Inside a robot's wrist a small shaft takes the last joint's drive from a belt pulley to a mitre gear. Along its axis, measured from the wrist centre, the carrier that holds it runs from 13.5 to 25.3 mm and has a Ø13 bore. Two flanged ball bearings, 5 × 13 × 4 mm with 1 mm flanges, enter that bore from both ends, and together need 0.1 mm of end float. The mitre gear, bore 5 mm, sits on the inner side with its back at 12.5 mm and a set screw at 10.4 mm; the pulley, with a D-shaped 5 mm bore, has its belt centred at 29.6 mm. Peak torque is 0.24 Nm at 6,000 rpm, and the belt loads its nearer bearing with about 60 N. Yearly need: 1,500.

Both bearings have to stay put on the shaft without being tight in the bore as well. So the inner rings are pressed on by 0.004 mm, each from its own end, against a Ø7 collar 5.9 mm long that touches only the inner rings. The collar's length sets the 0.1 mm of float.

The ends are Ø4.98, an easy fit for gear and pulley. A flat 0.5 mm deep on each takes the set screw and the D-bore. The D-bore only drives the pulley; retaining compound keeps it from sliding off and takes up its play. Even counted as Ø4.5 there, 0.24 Nm gives only 13 MPa; the bores set the diameter, not strength.

The shaft is 26.1 mm long, turned from pre-hardened 42CrMo4, which needs no later heat treatment to distort it. Both flats are milled in one set-up, and the seats are ground.

The model, in build123d:

```python
"""J6 cross shaft."""

from collections import namedtuple
from math import radians, tan
from build123d import *

STOCK = 1.5
LEAD_IN = 0.4
SLIP = 0.02
LIGHT_PRESS = 0.004
RING_PLAY = 0.006
DRILL_POINT = 140
PITCH = {2.5: 0.45, 3: 0.5, 4: 0.7, 5: 0.8, 6: 1, 8: 1.25, 16: 1}
Flat = namedtuple("Flat", "name on at w h")
Pocket = namedtuple("Pocket", "name on at w h r depth")
Bore = namedtuple("Bore", "name on at d depth fit eased", defaults=[False, False])  # fit: bored, with a lead-in; eased: the lead-in alone
Boss = namedtuple("Boss", "name on d around depth")  # left standing at the origin, in a ring groove
Track = namedtuple("Track", "name on r start end w depth")  # a round-ended groove about the origin
Backface = namedtuple("Backface", "name on d bore")
Drilled = namedtuple("Drilled", "name on at d depth")
Reamed = namedtuple("Reamed", "name on at d depth")
Tapped = namedtuple("Tapped", "name on at d depth")
CENTRE = [(0, 0)]


def front(x):
    """Looks forward; its coordinates are (z, -y)."""
    return Plane((x, 0, 0), (0, 0, 1), (1, 0, 0))


SHAFT_FLAT = 0.5
Bolts = namedtuple("Bolts", "pcd count start d tapped")
Cup = namedtuple("Cup", "body flange flange_t length nose race race_t rollers spigot flex cam recess fixed output o_ring")
CUPS = {"J2": Cup(72, 93, 10, 38, -1, 56, 14, (8.8, 3), 20, 50, (25.5, 33.8), 54, Bolts(82, 8, 22.5, 5, True), Bolts(32, 8, 22.5, 6, True), (70, 1.5)),
        "J6": Cup(44, 44, 19.4, 17, 5, 28, 7, (4.7, 1.8), 7, 28, (9.8, 13.3), 30, Bolts(37, 4, 45, 2.5, False), Bolts(13, 4, 45, 3, True), None)}
GearSet = namedtuple("GearSet", "flange flange_t length boss boss_t spigot flex cam cam_hub recess fixed output o_ring")
SETS = {"J3": GearSet(60, 7, 27, 27.2, 3, 10, 43, (19.8, 25.7), 15, 45, Bolts(54, 8, 22.5, 3, False), Bolts(19, 6, 0, 5, False), (47, 1)),
        "J5": GearSet(50, 5, 11.5, 23, 1.4, 11, 35, (6.3, 10.2), 5.3, 36, Bolts(45, 6, 30, 2.5, False), Bolts(17, 6, 0, 3, False), (38, 1))}
GEARS = CUPS | SETS
Hat = namedtuple("Hat", "flange flange_t flange_pilot small length small_pilot race flex shaft bore ends outer inner o_ring")
HATS = {"J1": Hat(110, 12, (60, 5), 90, 25, (68, 6), 84, 62, 38, 29, (-4, 51.5), Bolts(102, 8, 22.5, 4, False), Bolts(77, 8, 22.5, 5, True), (90, 1.5)),
        "J4": Hat(70, 12, (36, 6), 54, 24, (36, 4), 50, 35, 20, 14, (-21.7, 27), Bolts(64, 8, 22.5, 3, False), Bolts(44, 8, 22.5, 3, True), (55, 1))}
Bearing = namedtuple("Bearing", "name bore d width flange flange_t", defaults=[0, 0])
F6801, F698 = Bearing("F6801", 12, 21, 5, 23, 1.1), Bearing("F698", 8, 19, 6, 22, 1.5)
F695, MF106, MR84 = Bearing("F695", 5, 13, 4, 15, 1), Bearing("MF106", 6, 10, 3, 11.2, 0.6), Bearing("MR84", 4, 8, 3)
ABUTMENT = 2  # on a diameter, of a shoulder that touches one ring only
Input = namedtuple("Input", "bearing span seat screw end cap_t")
INPUTS = {"J2": Input(F6801, (34.8, 51.3), 10, 6, 67.5, 4.5), "J3": Input(F698, (24, 30), 10, 0, 36.5, 1.5),
          "J5": Input(F695, (10.7, 14.7), 6.5, 0, 23, 1.2), "J6": Input(MF106, (14.3, 32.5), 6, 3, 39, 0)}
HUB_TOP = 3.5
MITRE_BORE = 5
CROSS_SPAN, CROSS_ENDS = (12.5, 26.4), (6, 32.1)


def outline(points):
    """A polygon; a third number rounds that corner."""
    flat = [p[:2] for p in points]
    turning = sum(a[0] * b[1] - a[1] * b[0] for a, b in zip(flat, flat[1:] + flat[:1]))
    with BuildSketch() as sketch:
        Polygon(*(flat if turning > 0 else flat[::-1]), align=None)
        for u, v, *radius in points:
            if radius:
                fillet(sketch.vertices().sort_by_distance((u, v, 0))[0], radius[0])
    return sketch.sketch


def rounded(w, h, r=0, at=(0, 0)):
    with BuildSketch() as sketch:
        with Locations(at):
            RectangleRounded(w, h, r) if r else Rectangle(w, h)
    return sketch.sketch


def discs(d, at=CENTRE):
    with BuildSketch() as sketch:
        with Locations(*at):
            Circle(d / 2)
    return sketch.sketch


def arc_slot(r, start, end, width):
    with BuildSketch() as sketch:
        with BuildLine(mode=Mode.PRIVATE):
            middle = CenterArc((0, 0), r, start, end - start)
        SlotArc(middle, width)
    return sketch.sketch


def raised(sketch, on, height, taper=0, mode=Mode.ADD):
    """Extrudes a sketch from a plane; a negative height goes into it."""
    return extrude(on * sketch, abs(height), dir=on.z_dir * (1 if height > 0 else -1), taper=taper, mode=mode)


def turned(profile, on=Plane.XY, mode=Mode.ADD):
    """Revolves (r, z) points about the plane's normal."""
    revolve(on * (Plane.XZ * outline(profile)), Axis(on.origin, on.z_dir), mode=mode)


def drill_depth(hole):
    if isinstance(hole, Tapped):
        return hole.depth + 2 * PITCH[hole.d]
    return hole.depth + (0.6 if isinstance(hole, Reamed) else 0)


def drill_size(hole):
    if isinstance(hole, Tapped):
        return round(hole.d - PITCH[hole.d], 2)
    return round(hole.d - 0.2, 1) if isinstance(hole, Reamed) else hole.d


def point_length(d):
    return d / 2 / tan(radians(DRILL_POINT / 2))


def cutter(feature):
    """What one machined feature takes away: above z = 0 for a face, below its mouth at z = 0 for the others."""
    with BuildPart() as tool:
        if isinstance(feature, Flat):
            raised(rounded(feature.w, feature.h, at=feature.at), Plane.XY, 2 * STOCK + 1)
        elif isinstance(feature, Backface):
            raised(discs(feature.d), Plane.XY, STOCK + 0.5)
        elif isinstance(feature, Pocket):
            raised(rounded(feature.w, feature.h, feature.r), Plane.XY, -feature.depth)
        elif isinstance(feature, Track):
            raised(arc_slot(feature.r, feature.start, feature.end, feature.w), Plane.XY, -feature.depth)
        elif isinstance(feature, Bore):
            r = feature.d / 2
            mouth = [(r + LEAD_IN, 0), (r, -LEAD_IN)] if feature.fit or feature.eased else [(r, 0)]
            turned([(0, 0), *mouth, (r, -feature.depth), (0, -feature.depth)])
        elif isinstance(feature, Boss):
            r, wall = feature.d / 2, feature.around / 2
            turned([(r - LEAD_IN, 0), (wall, 0), (wall, -feature.depth), (r, -feature.depth), (r, -LEAD_IN)])
        else:
            r, core, deep = feature.d / 2, drill_size(feature) / 2, drill_depth(feature)
            beyond = [(core, -feature.depth), (core, -deep)] if core < r else []
            turned([(0, 0), (r, 0), (r, -feature.depth), *beyond, (0, -deep - point_length(2 * core))])
    return tool.part


def machine(features):
    """Faces first, then tracks, pockets, bores and bosses, then holes."""
    for kinds in ((Flat, Backface), (Track,), (Pocket, Bore), (Boss,), (Drilled, Reamed, Tapped)):
        tools = [(feature, cutter(feature)) for feature in features if isinstance(feature, kinds)]
        if tools:
            add([feature.on.location * Pos(*spot) * tool for feature, tool in tools for spot in (CENTRE if kinds[0] in (Flat, Track, Boss) else feature.at)], mode=Mode.SUBTRACT)


Turned = namedtuple("Turned", "outside inside")  # (r, z) points with z rising; a third number rounds that corner


def stepped(steps, start, edge, way=-1):
    """(diameter, end) steps along z from start, with both ends chamfered, and a ramp up to each press seat."""
    points, z = [], start
    for d, end in steps:
        rise = d / 2 - points[-1][0] if points else 1
        if 0 < rise < 0.1:
            points[-1] = (points[-1][0], z - edge)
        points += [(d / 2, z + edge * (-0.1 < rise < 0)), (d / 2, end)]
        z = end
    (r0, z0), (r1, z1) = points[0], points[-1]
    return [(r0 + way * edge, z0), (r0, z0 + edge), *points[1:-1], (r1, z1 - edge), (r1 + way * edge, z1)]


def lathe(profile):
    ends = [(0, profile.outside[0][1]), (0, profile.outside[-1][1])]
    turned(profile.outside + (profile.inside or ends)[::-1])


def shaft_profile(joint):
    """Each flanged bearing is pressed on from its own end, by its inner ring, up to a shoulder."""
    def pair(bearing, span):
        seat = bearing.bore + LIGHT_PRESS
        return [(seat, span[0] + bearing.width), (bearing.bore + ABUTMENT, span[1] - bearing.width), (seat, span[1])]

    if joint == "cross":
        return Turned(stepped([(MITRE_BORE - SLIP, CROSS_SPAN[0]), *pair(F695, CROSS_SPAN), (MITRE_BORE - SLIP, CROSS_ENDS[1])], CROSS_ENDS[0], 0.3), [])
    gear, shaft = GEARS[joint], INPUTS[joint]
    cam, tail = (shaft.seat - SLIP, shaft.span[0]), (pulley_bore(joint) - SLIP, shaft.end)
    if joint in CUPS:
        return Turned(stepped([cam, *pair(shaft.bearing, shaft.span), tail], gear.cam[0] + 0.2, 0.3), [])
    pilot = [(MR84.bore - RING_PLAY, HUB_TOP + 0.4), (shaft.bearing.bore, gear.cam_hub - 1), (shaft.seat + ABUTMENT, gear.cam_hub)]
    return Turned(stepped([*pilot, cam, (shaft.bearing.bore + LIGHT_PRESS, shaft.span[1]), tail], 0, 0.3), [])


def shaft_flats(joint):
    """Diameter, start and end of the flats that carry the torque."""
    if joint == "cross":
        return [(MITRE_BORE, CROSS_ENDS[0] - 4, CROSS_SPAN[0] - 0.3), (MITRE_BORE, CROSS_SPAN[1] + 0.3, CROSS_ENDS[1] + 4)]
    gear, shaft = GEARS[joint], INPUTS[joint]
    cam = (gear.cam[0] - 5, shaft.span[0]) if joint in CUPS else (gear.cam_hub, shaft.span[0] + 4)
    return [(shaft.seat, *cam), (pulley_bore(joint), shaft.span[1] + 0.3, shaft.end + 4)]


def shaft_work(joint):
    return [Pocket("flat", front(d / 2 + 0.5), [((z0 + z1) / 2, 0)], z1 - z0, 14, 3.2, SHAFT_FLAT + 0.5) for d, z0, z1 in shaft_flats(joint)]


def pulley_bore(joint):
    return HATS[joint].shaft if joint in HATS else MITRE_BORE if joint == "J6" else INPUTS[joint].bearing.bore


profile = shaft_profile("cross")
work = shaft_work("cross")

with BuildPart() as part:
    lathe(profile)
    machine(work)

result = part.part
```
